If a link clings to a hoist's chain wheel, it is carried round and jams. A stripper between the two falls has to lift it out. Measure from the wheel's axis, downwards.
- The wheel is 33 mm across, with a middle groove 4 mm wide whose floor is 17.5 mm across. It turns in a round room of 37 mm.
- The chain is 3 × 9 with links 10 mm wide, and its falls hang 14.3 mm each side of the axis. Either fall may be the one leaving.
- Below the wheel, a slot in the aluminium guide is 12.3 wide and 2.8 thick, from the room's edge, 18.5 mm down, to a hardened plate at 40.
- An M6 screw crosses the slot at 28.
- A jammed link can push with 1.47 kN.
- It is replaced when worn; 100 a year.

Links scrape along it, so I cut it from 450 HB wear plate, 2.5 mm thick. That leaves 0.75 mm each side in the wheel's groove. The laser gives the whole shape, and nothing needs machining.

The head is 16 mm wide and hollowed to 9.75 mm radius, 1 mm clear of the groove's floor. This leaves a tip at each side, one for each direction of travel. A straight fall's links pass 9.3 mm from the middle, so they miss the head by 1.3 mm and only a clinging one touches it.

The foot is 12 mm wide and stands on the hardened plate, which takes the push. The 6.4 mm hole fits loosely round the screw and just keeps the piece in place. Beside that hole 5.6 × 2.5 mm remain: 1.47 kN on one tip gives 105 MPa plus some 230 in bending. Its head sits between the wheel's rims, so it is set in the groove first and drops into its slot together with the wheel, before the guide is closed. It needs no fastener of its own.

The part in build123d (millimetres):

```python
"""Chain stripper. Stands on the hardened plate, round the M6 screw; its tips reach into the wheel's groove and lift the standing links out.
The origin lies on one fall, so the wheel's axis is at x = -14.3, y = 0; y points up."""

import math
from build123d import *

CHAIN_R = 14.3
WHEEL_AXIS = (-CHAIN_R, 0)
WHEEL_GROOVE_D = 17.5
GUIDE_Y = (-40, 30)
GUIDE_SCREWS = [(-CHAIN_R - 22, 20), (-CHAIN_R + 22, 20), (-CHAIN_R, -28)]
STRIPPER_HEAD, STRIPPER_HEAD_Y, STRIPPER_FOOT, STRIPPER_T = 16, (-16, -7), 12, 2.5
STRIPPER_GAP = 1
STRIPPER_HOLE = 6.4
Z = Vector(0, 0, 1)
DOWN = (Align.CENTER, Align.CENTER, Align.MAX)


def corner(before, at, after, r):
    """Start, middle and end of the arc that rounds a corner."""
    a, b = (before - at).normalized(), (after - at).normalized()
    half = math.acos(a.dot(b)) / 2
    return [at + a * (r / math.tan(half)), at + (a + b).normalized() * (r / math.sin(half) - r), at + b * (r / math.tan(half))] if r > 0 else [at]


def chained(runs):
    """Straights between the given points and arcs, as one wire."""
    edges = []
    for run, following in zip(runs, runs[1:]):
        edges += [Edge.make_three_point_arc(*run)] if len(run) == 3 else []
        edges += [Edge.make_line(run[-1], following[0])] if (run[-1] - following[0]).length > 1e-6 else []
    return Wire(edges)


def outline(corners, inset=0):
    """A sketch through corners (x, y, radius), anticlockwise, moved inward by inset."""
    points, moved, radii = [Vector(c[0], c[1]) for c in corners], [], []
    for k, (at, c) in enumerate(zip(points, corners)):
        a, b = (at - points[k - 1]).normalized(), (points[(k + 1) % len(points)] - at).normalized()
        moved.append(at + Z.cross(a + b) * (inset / (1 + a.dot(b))))
        radii.append(c[2] - inset * math.copysign(1, a.cross(b).Z) if len(c) > 2 else 0)
    runs = [corner(moved[k - 1], at, moved[(k + 1) % len(moved)], radii[k]) for k, at in enumerate(moved)]
    return Face(chained(runs + runs[:1]))


def both_sides(half):
    """A section's right half, followed by its mirror image."""
    return half + [(-c[0], *c[1:]) for c in reversed(half) if c[0]]


def prism(sketch, start, end, plane=Plane.XY, mode=Mode.ADD):
    extrude(plane.offset(start) * sketch, end - start, dir=plane.z_dir, mode=mode)


def drilled(place, d, depth):
    with Locations(place):
        Cylinder(d / 2, depth, align=DOWN, mode=Mode.SUBTRACT)


foot, head, (shoulder, tips) = STRIPPER_FOOT / 2, STRIPPER_HEAD / 2, STRIPPER_HEAD_Y
with BuildPart() as stripper:
    prism(Pos(*WHEEL_AXIS) * outline(both_sides([(foot, GUIDE_Y[0]), (foot, shoulder, 1.25), (head, shoulder, 0.5), (head, tips, 0.5)])), 0, STRIPPER_T)
    drilled(Pos(*WHEEL_AXIS, STRIPPER_T), WHEEL_GROOVE_D + 2 * STRIPPER_GAP, STRIPPER_T)
    drilled(Pos(*GUIDE_SCREWS[2], STRIPPER_T), STRIPPER_HOLE, STRIPPER_T)

result = stripper.part
```
